Balls for a table tennis launcher wait in this part and sink through it to a rotor. The player should see how many are left. Datum: rotor axis; z from the base's underside; mm.

- Holds at least 80 balls of 40 mm.
- Sits on a ring: top z 110, bore radius 70.8, lip 2.4 thick. Two openings, 27° wide and reaching radius 73.9, lie 32° round from the locked positions at 0° and 180°.
- Under the lip, round catches reach in to radius 73.1, 12.9° round from each locked position. It locks and comes off by hand.
- A fixed guide plate below has its top at z 94.4; no ball may catch between.
- A stirrer sweeps radius 55 at z 137.
- Leads pass 145 from the axis. Thumb screws 88.5 and 112 from the axis, up to z 110.5, need finger room.
- Load: 50 N down on the outer edge. It is posted to customers, so it must survive knocks.
- 20,000 a year.

Seeing the balls and surviving the post both point to polycarbonate, tinted, injection moulded with a 2.4 mm wall.

The neck stays narrow up to about z 150, which leaves fingers room at the thumb screws. Then a shoulder sloping 22° opens it out, so balls still roll inward, and a steep wall rises to a rim of 137.5 mm radius at z 282. That clears the leads by 7.5 mm. The rolled-out rim also stiffens the edge that people lean on.

Inside, the neck runs down to z 95.2, only 0.8 mm above the guide plate, so there is no ledge for a ball.

Two lugs, each 30 mm wide and reaching radius 73.6, turn under the ring's lip. They overlap the catches by 0.5 mm, and the neck springs to let them click past. With 50 N on the rim's outer edge, the bowl tips about its seat at radius 75: 50 x 62.5 / 75 = 42 N over both lugs. Lugs and seating bead are undercut, so two slides close round the neck.

CAD program (build123d, mm):

```python
"""Bowl."""

from functools import cache
from math import hypot
from build123d import *

WALL, THIN, DRAFT = 2.4, 2.0, 0.6
LEDGE = 92.4
RING_TOP = 110
BOWL_WALL = [(74.3, RING_TOP), (81.3, 165), (122, 181.5), (133.7, 282)]  # radius and height at the corners of its outside
BOWL_BLENDS, BOWL_RIM_R, BOWL_RIM, BOWL_BEAD = (20, 28), 137.5, 3.4, (75.6, 3.5)  # the bead at its foot: radius and height
SPIGOT_R = 70.5
BAYONET_R = 73.6
BAYONET_W = 30


def level(z):
    return Plane.XY.offset(z)


def outline(corners, radius=0):
    """A sketch through corners (u, v), or (u, v, radius) where one has a radius of its own."""
    with BuildSketch() as sketch:
        with BuildLine():
            Polyline([c[:2] for c in corners], close=True)
        make_face()
        for c in corners:
            if r := c[2] if len(c) > 2 else radius:
                fillet(sketch.vertices().sort_by_distance(c[:2])[0], r)
    return sketch.sketch


def rectangle(u0, u1, v0, v1, radius=0):
    return outline([(u0, v0), (u1, v0), (u1, v1), (u0, v1)], radius)


def drafted(sketch, plane, height, draft=DRAFT):
    """The sketch, laid on a plane and extruded (backward if height is negative), narrowing as it goes."""
    solid = Solid.extrude(sketch.face(), (0, 0, height))
    if draft:
        solid = solid.draft(solid.faces().sort_by(Axis.Z)[1:-1], Plane.XY, draft if height > 0 else -draft)
    return solid.moved(plane.location)


def raise_from(sketch, plane, height, draft=DRAFT, mode=Mode.ADD):
    add(drafted(sketch, plane, height, draft), mode=mode)


def turned(profile, mode=Mode.ADD):
    """Revolves corners (radius, z) about the z axis."""
    revolve(Plane.XZ * outline(profile), Axis.Z, mode=mode)


def bowl_wall(inset=0.0):
    """Corners of the bowl's wall, with their radii, so far in from its outside."""
    lines = []
    for a, b in zip(BOWL_WALL, BOWL_WALL[1:]):
        lean = (b[0] - a[0]) / (b[1] - a[1])
        lines.append((a[0] - lean * a[1] - inset * hypot(1, lean), lean))
    heights = [RING_TOP, *((q[0] - p[0]) / (p[1] - q[1]) for p, q in zip(lines, lines[1:])), BOWL_WALL[-1][1]]
    radii = (0, BOWL_BLENDS[0] + inset, BOWL_BLENDS[1] - inset, 0)
    return [(r0 + lean * z, z, radius) for (r0, lean), z, radius in zip(lines + lines[-1:], heights, radii)]


BOWL_FOOT, LUG_FOOT = LEDGE + THIN + 0.8, RING_TOP - WALL - 2.6  # the neck runs on down to the guide, and leaves no ledge for a ball to catch under


@cache
def make_bowl():
    outside, inside, top = bowl_wall(), bowl_wall(WALL), BOWL_WALL[-1][1]
    rim = [(outside[-1][0] - 0.4, top - BOWL_RIM, 1), (BOWL_RIM_R, top - BOWL_RIM, 1), (BOWL_RIM_R - 0.2, top, 1.5), (inside[-1][0], top, 1)]
    funnel = [(inside[0][0] + 0.6, RING_TOP + 4.7), (SPIGOT_R - 2.1, RING_TOP + 1), (SPIGOT_R - 2.4, BOWL_FOOT)]
    bead_r, bead_h = BOWL_BEAD
    bead = [(bead_r - 0.1, RING_TOP, 0.5), (bead_r, RING_TOP + bead_h - 0.8, 0.8), (outside[0][0] + 0.45, RING_TOP + bead_h)]
    with BuildPart() as part:
        turned([(SPIGOT_R - 0.2, BOWL_FOOT), (SPIGOT_R, RING_TOP), *bead, *outside[1:-1], *rim, inside[2], inside[1], *funnel])
        with BuildPart() as lugs:  # bayonet lugs
            turned([(SPIGOT_R - 1, LUG_FOOT), (BAYONET_R, LUG_FOOT), (BAYONET_R, RING_TOP - WALL - 0.45), (SPIGOT_R - 1, RING_TOP - WALL - 0.25)])
            raise_from(rectangle(-90, 90, -BAYONET_W / 2, BAYONET_W / 2), level(LUG_FOOT), 5, 0, Mode.INTERSECT)
    return part.part


result = make_bowl()
```
